- The rod keeps a palletizing robot's wrist level by tying it to a bell crank at the elbow.
- Datum: the arm's middle plane; distances across the arm.
- Pins: 30 mm, parallel, 1,350 apart, fast in the rod. Each is clamped against the rod's faces by a 46 mm head on one side and a 40 mm collar on the other.
- Neighbours: the wrist's housing ends at 169 and the bell crank's begins at 217; both swing past the rod.
- The bearings' centres are at 140 (wrist) and 246 (bell crank), so the pull runs slantwise to the rod.
- Load: 4.2 kN pull from a full payload, with some push when the arm brakes.
- Indoors, dusty. 200 a year.

The housings leave 48 mm between them. A rod 36 thick at its eyes, centred at 193, clears each by 6.

The pull enters 53 mm to one side at one end and 53 to the other side at the far end, so bending matters more than tension. The shank is 50 deep and 34 thick. Its weakest section is at a 9 mm fixture hole, 100 from a pin: 4,200 × 45 / (41 × 34² / 6) plus 3 MPa of tension gives about 27 MPa. In compression it would buckle only near 150 kN.

Sand-cast ductile iron gives shank and 100 mm eyes in one piece, parted at mid-thickness. The eye faces carry 3 mm of stock and are milled flat and parallel, because pin head and collar clamp on them. The 30 mm bores have a lead-in at both ends. The two fixture holes hold the rod down while it is bored.

CAD program (build123d, mm):

```python
"""Top rod. Origin on the bell crank's pin, in the near face, which lies 175 from the arm's middle plane; x runs to the wrist's pin, and y away from that plane."""

import math
from functools import cache
from typing import NamedTuple
from build123d import *

UPPER_ARM = 1350
DRAFT = 1.5  # degrees on cast walls
STOCK = 3  # on cast faces that are machined
LEAD_IN = 0.8  # chamfer on seats, pilots and shaft ends
FIXTURE_HOLE = 9  # takes the screws that hold a casting on the mill
DRILL_POINT = 140
NEAR = Vector(0, -1, 0)
FAR = Vector(0, 1, 0)


def outline(*nodes):
    """A face inside nodes that run anticlockwise: (x, y) a corner, (x, y, radius) a rounded one, or (x, y, radius, "hub") an arc round that centre."""
    centres = [Vector(n[0], n[1]) for n in nodes]
    wraps = [n[2] if len(n) == 4 else 0 for n in nodes]
    sides = []
    for k, centre in enumerate(centres):
        following = (k + 1) % len(nodes)
        span = centres[following] - centre
        way = span.normalized().rotate(Axis.Z, math.degrees(math.asin((wraps[k] - wraps[following]) / span.length)))
        outward = Vector(way.Y, -way.X)
        sides.append([centre + outward * wraps[k], centres[following] + outward * wraps[following], way])
    bends = []
    for k, node in enumerate(nodes):
        before, after = sides[k - 1], sides[k]
        if len(node) == 3:
            setback = node[2] * math.tan(math.radians(before[2].get_angle(after[2])) / 2)
            before[1], after[0] = before[1] - before[2] * setback, after[0] + after[2] * setback
        bends.append([Edge.make_tangent_arc(before[1], before[2], after[0])] if len(node) > 2 else [])
    assert all((end - start).dot(way) > 0 for start, end, way in sides), "two radii run into each other"
    return Face(Wire([edge for bend, (start, end, _) in zip(bends, sides) for edge in (*bend, Edge.make_line(start, end))]))


def disc(x, y, radius):
    return Face(Wire.make_circle(radius, Plane((x, y, 0))))


def drafted(face, way, height, edge=0):
    """A face drawn out along way with draft, its top edge rounded."""
    prism = Solid.extrude(face, way * height)
    solid = prism.draft([f for f in prism.faces() if abs(f.normal_at().dot(way)) < 0.5], Plane(face.center(), z_dir=way), DRAFT)
    return solid.fillet(edge, solid.faces().sort_by(Axis((0, 0, 0), way))[-1].edges()) if edge else solid


def boss(side_view, y_from, y_to, edge=0):
    """A side view (x, z) drawn out across the arm with draft."""
    return drafted(Plane.XZ.offset(-y_from) * side_view, FAR if y_to > y_from else NEAR, abs(y_to - y_from), edge)


def both_ways(side_view, near, far, edge=0, parting=0):
    """The same to either side of a parting."""
    return boss(side_view, parting, near, edge) + boss(side_view, parting, far, edge)


def section(*points):
    """Half the section of a round piece, as (diameter, z) or (diameter, z, radius), to be revolved about z."""
    return Plane.XZ * outline(*[(p[0] / 2, *p[1:]) for p in points])


def side_point(centre, y):
    return Vector(centre[0], y, centre[1])


class Facing(NamedTuple):
    """A round pad cut down to its height."""

    out: Vector
    at: list
    d: float

    def profile(self):
        return [(0, 0), (self.d, 0), (self.d, 2 * STOCK), (0, 2 * STOCK)]


class Bore(NamedTuple):
    """A flat-bottomed or through bore; one that fits is finished to size and has a lead-in."""

    out: Vector
    at: list
    d: float
    depth: float
    fit: bool = True
    opened: float = 0  # the cored or earlier hole that it starts from

    def profile(self):
        mouth = [(self.d, -LEAD_IN), (self.d + 2 * LEAD_IN, 0)] if self.fit else [(self.d, 0)]
        return [(0, -self.depth), (self.d, -self.depth), *mouth, (0, 0)]


class LeadIn(NamedTuple):
    """The chamfer at the other end of a through bore."""

    out: Vector
    at: list
    d: float

    def profile(self):
        return [(0, -2 * LEAD_IN), (self.d - 2 * LEAD_IN, -2 * LEAD_IN), (self.d + 2 * LEAD_IN, 0), (0, 0)]


class Drilled(NamedTuple):
    """A drilled hole; depth is that of its full diameter."""

    out: Vector
    at: list
    d: float
    depth: float

    def profile(self):
        return [(0, -self.depth - point_of(self.d)), (self.d, -self.depth), (self.d, 0), (0, 0)]


def point_of(drill):
    return drill / 2 / math.tan(math.radians(DRILL_POINT / 2))


def places(feature, above=0):
    """A place at each of a feature's points, z outward, so far above its face."""
    return [Plane(p + feature.out * above, z_dir=feature.out).location for p in feature.at]


def cut(*features):
    """Takes machined features out of the part that is being built."""
    for feature in features:
        tool = Solid.revolve(section(*feature.profile()), 360, Axis.Z)
        add([place * tool for place in places(feature)], mode=Mode.SUBTRACT)


class Pair(NamedTuple):
    """Two taper roller bearings, matched back to back with their spacers. The width is over the cones; each cup ends set_back inside it (T - C of ISO 355)."""

    bore: float
    od: float
    width: float
    set_back: float = 0
    cage: float = 0  # the cages stand out of the cups, and whatever bears on a cup leaves them this bore (Db of DIN 720)

    @property
    def cups(self):
        return self.width - 2 * self.set_back


ROD_PAIR = Pair(30, 55, 38, 4, 52)


def rectangle(x0, x1, y0, y1, radius=0):
    return outline(*[(x, y, *[radius] * bool(radius)) for x, y in ((x0, y0), (x1, y0), (x1, y1), (x0, y1))])


ROD_DEPTH = 50
ROD_T = 36
ROD_EYE = 50


def eye_cuts(pin):
    near, far = [side_point(pin, 0)], [side_point(pin, ROD_T)]
    return Facing(NEAR, near, 2 * ROD_EYE + 2), Facing(FAR, far, 2 * ROD_EYE + 2), Bore(FAR, far, ROD_PAIR.bore, ROD_T + 1), LeadIn(NEAR, near, ROD_PAIR.bore)


TOP_ROD_CUTS = (*eye_cuts((0, 0)), *eye_cuts((UPPER_ARM, 0)))
TOP_ROD_FIXTURE = Drilled(FAR, [Vector(x, ROD_T, 0) for x in (100, UPPER_ARM - 100)], FIXTURE_HOLE, ROD_T + 2)


def rod_casting(shank, pins, thicknesses):
    with BuildPart() as rod:
        add(both_ways(shank, 1, ROD_T - 1, 4, ROD_T / 2))
        for pin, thick in zip(pins, thicknesses):
            add(both_ways(disc(*pin, ROD_EYE), -STOCK, thick + STOCK, 0, ROD_T / 2))
    return rod.part


@cache
def top_rod_casting():
    return rod_casting(rectangle(0, UPPER_ARM, -ROD_DEPTH / 2, ROD_DEPTH / 2), [(0, 0), (UPPER_ARM, 0)], (ROD_T, ROD_T))


with BuildPart() as rod:
    add(top_rod_casting())
    cut(*TOP_ROD_CUTS, TOP_ROD_FIXTURE)

result = rod.part
```
